The forearm of a bomb disposal robot telescopes, and this is its fixed outer member. Take the elbow axis as datum. The member runs along a line 36 mm above it, and sits in a 40.5 mm wide saddle on the elbow's pivot tube. A 30 mm square inner tube slides inside, guided at its tail by a 31.6 mm square plastic block. At the front, a guide cap ends its socket 598 mm ahead of the elbow and is held by M4 screws from both sides, 590 mm ahead. At the rear, a motor's 31.7 mm square adapter enters from 180 mm behind the elbow, with M5 screws from above and below at 165 mm. The worst bending moment is 420 N m, together with a pull of 5,200 N. The arm works in rain, and 30 are built a year.

Standard square tube guides the slide, keeps it from turning and carries the bending, all in one sawn length. The section is 40 × 40 × 4 mm in 6061-T6, 778 mm long.

Its 32 mm bore leaves 0.4 mm for the tail guide and 0.3 mm for the motor's adapter. The 40 mm outside fits the saddle with 0.5 mm for welding.

The section modulus is (40⁴ − 32⁴) / (6 × 40) = 6,298 mm³ with sharp corners, and 6,046 mm³ with the 4 mm rounds outside. So 420 N m gives 69 MPa, and the pull adds 5,200 / 562 = 9 MPa. That leaves room for the strength which 6061-T6 loses beside a weld.

The only machining is drilling and tapping. The front end has an M4 thread through both side walls, 8 mm from the end. The rear has 5.5 mm clearance holes through the top and bottom walls, 15 mm from the end, because the motor's adapter holds those threads.

The model, in FreeCAD:

```python
"""Forearm tube, along x with its front end toward -x. The origin lies on the tube's centre line, 36 mm straight above the elbow axis."""

import FreeCAD as App
import Part
from FreeCAD import Vector

Y = Vector(0, 1, 0)
Z = Vector(0, 0, 1)
CLEAR = {3: 3.4, 4: 4.5, 5: 5.5, 6: 6.6, 8: 9, 10: 11}
FORE_W, FORE_WALL, FORE_ENDS = 40, 4, (-598, 180)
GUIDE_SCREW = 8
SLIDE_MOTOR_SCREW = 15


def aim(at, z_dir):
    """A place whose z axis points along z_dir."""
    return App.Placement(at, App.Rotation(Z, z_dir))


def holes(shape, d, depth, *places):
    """Holes that go down each place's z axis."""
    for place in places:
        drill = Part.makeCylinder(d / 2, depth, Vector(0, 0, -depth))
        shape = shape.cut(drill.transformed(place.toMatrix()))
    return shape


def cross_holes(shape, d, length, *points):
    """Holes along y through (x, z) points."""
    return holes(shape, d, length, *[aim(Vector(x, length / 2, z), Y) for x, z in points])


length = FORE_ENDS[1] - FORE_ENDS[0]
inner = FORE_W - 2 * FORE_WALL

tube = Part.makeBox(length, FORE_W, FORE_W, Vector(FORE_ENDS[0], -FORE_W / 2, -FORE_W / 2))
long_edges = [e for e in tube.Edges if e.BoundBox.XLength > length / 2]
tube = tube.makeFillet(FORE_WALL, long_edges)
tube = tube.cut(Part.makeBox(length, inner, inner, Vector(FORE_ENDS[0], -inner / 2, -inner / 2)))
tube = cross_holes(tube, 4, FORE_W, (FORE_ENDS[0] + GUIDE_SCREW, 0))
tube = holes(tube, CLEAR[5], FORE_W, aim(Vector(FORE_ENDS[1] - SLIDE_MOTOR_SCREW, 0, FORE_W / 2), Z))

result = tube
Part.show(result)
```
